Under a robot's deck, a round opening gives access to its cables. This part closes it from below.

- Opening: Ø600, in a flat steel plate 48 mm thick. The part's fixing holes can go anywhere in the plate round it.
- A plastic tray, Ø594 and 54 mm high, rests on the part and is held by two M4 screws, 50 mm apart about the centre. Its floor has a 6 mm drain hole in the centre.
- The cables glide in that tray as the robot slews, so it must not sag noticeably. A hand may press or pull with 300 N at the middle.
- Water that gets in must get out.
- Part and tray go in together between two Ø273 columns whose axes are 750 mm apart. They may be tipped on the way.
- Yearly need: 200.

A flat disc is enough. At 660 mm it overlaps the opening by 30 mm all round, which gives room for eight M6 screws on a 632 mm circle.

Thickness follows from the sag. A 4 mm steel disc, resting freely on that circle, gives about 1.2 mm under 300 N at the middle. It also holds threads for the tray's two M4 screws, so no nuts are needed underneath.

The columns leave 750 − 273 = 477 mm, less than the disc. Tipped by 52° it is 660 × cos 52° = 406 mm wide, and the tray adds some 25 mm, so the pair passes and is swung up like a trapdoor.

I laser-cut it from S235 and paint it. A 6 mm hole in the centre is the drain.

CAD program (build123d, mm):

```python
"""Bottom cover."""

import math
from types import SimpleNamespace as Sizes
from build123d import *

def polar(radius, angle, about=(0, 0)):
    return (about[0] + radius * math.cos(math.radians(angle)), about[1] + radius * math.sin(math.radians(angle)))


def around(circle, count, z=0, start=0):
    """Evenly spaced places on a bolt circle."""
    return [Pos(*polar(circle / 2, start + 360 * k / count), z) for k in range(count)]


def on(frame, pattern):
    return [frame * place for place in pattern]


CUT = Mode.SUBTRACT
CLEARANCE = {3: 3.4, 4: 4.5, 5: 5.5, 6: 6.6, 8: 9, 10: 11, 12: 13.5, 16: 17.5, 20: 22}
BOTTOM_COVER = Sizes(d=660, thick=4, screws=around(632, 8, start=22.5), drain=6)  # keeps the harness in the base
CABLE_TRAY = Sizes(d=594, height=54, wall=3, draft=4, corner=16, screws=around(50, 2))  # lines the opening and the cover, for the cables to glide on


def disc(r, at=(0, 0)):
    with BuildSketch() as outline:
        with Locations(at):
            Circle(r)
    return outline.sketch


def prism(outline, z0, z1, edge=0, taper=0):
    """An outline drawn from z0 to z1, with the edge at z1 rounded."""
    with BuildPart() as block:
        extrude(outline, amount=abs(z1 - z0), dir=(0, 0, 1), taper=taper)
        if edge:
            fillet(block.faces().sort_by(Axis.Z)[-1].edges(), edge)
        if z1 < z0:
            mirror(about=Plane.XY, mode=Mode.REPLACE)
    return Pos(0, 0, z0) * block.part


def turned(*profile):
    """A body of revolution about z through (r, z), or (r, z, corner radius)."""
    with BuildPart() as body:
        with BuildSketch(Plane.XZ) as section:
            Polygon(*[point[:2] for point in profile], align=None)
            for r, z, radius in (point for point in profile if len(point) == 3):
                fillet(section.vertices().sort_by_distance((r, z, 0))[0], radius)
        revolve(axis=Axis.Z)
    return body.part


def rod(d, z0, z1, bore=0):
    return turned((bore / 2, z0), (d / 2, z0), (d / 2, z1), (bore / 2, z1))


def cut_at(places, tool):
    with Locations(*places):
        add(tool, mode=CUT)


def pierced(outline, *holes):
    """An outline less round holes, each set given as (places, d)."""
    with BuildSketch() as blank:
        add(outline)
        for places, d in holes:
            with Locations(*places):
                Circle(d / 2, mode=CUT)
    return blank.sketch


def sheet(thick, base, flanges=(), taps=(), drilled=()):
    return Sizes(thick=thick, base=base, flanges=flanges, taps=taps, drilled=drilled)


def strip(width, length, r=0):
    with BuildSketch() as outline:
        Rectangle(width, length, align=(Align.CENTER, Align.MIN))
        if r:
            fillet(outline.vertices().group_by(Axis.Y)[-1], r)
    return outline.sketch


def bottom_cover_blank():
    c = BOTTOM_COVER
    return sheet(c.thick, pierced(disc(c.d / 2), (c.screws, CLEARANCE[6]), ([Pos()], c.drain)), taps=[(on(Pos(0, 0, c.thick), CABLE_TRAY.screws), 4)])


blank = bottom_cover_blank()

with BuildPart() as part:
    extrude(blank.base, amount=blank.thick, dir=(0, 0, 1))
    for f in blank.flanges:
        hinge = Axis((0, 0, blank.thick + f.radius), (1, 0, 0))
        add(f.at * Solid.revolve(Plane.XZ * strip(f.width, blank.thick).face(), f.angle, hinge))
        add(f.at * prism(f.outline, 0, blank.thick).rotate(hinge, f.angle))
    for places, d in (*blank.taps, *blank.drilled):
        cut_at(places, rod(d, -blank.thick - 0.1, 0.1))

result = part.part
```
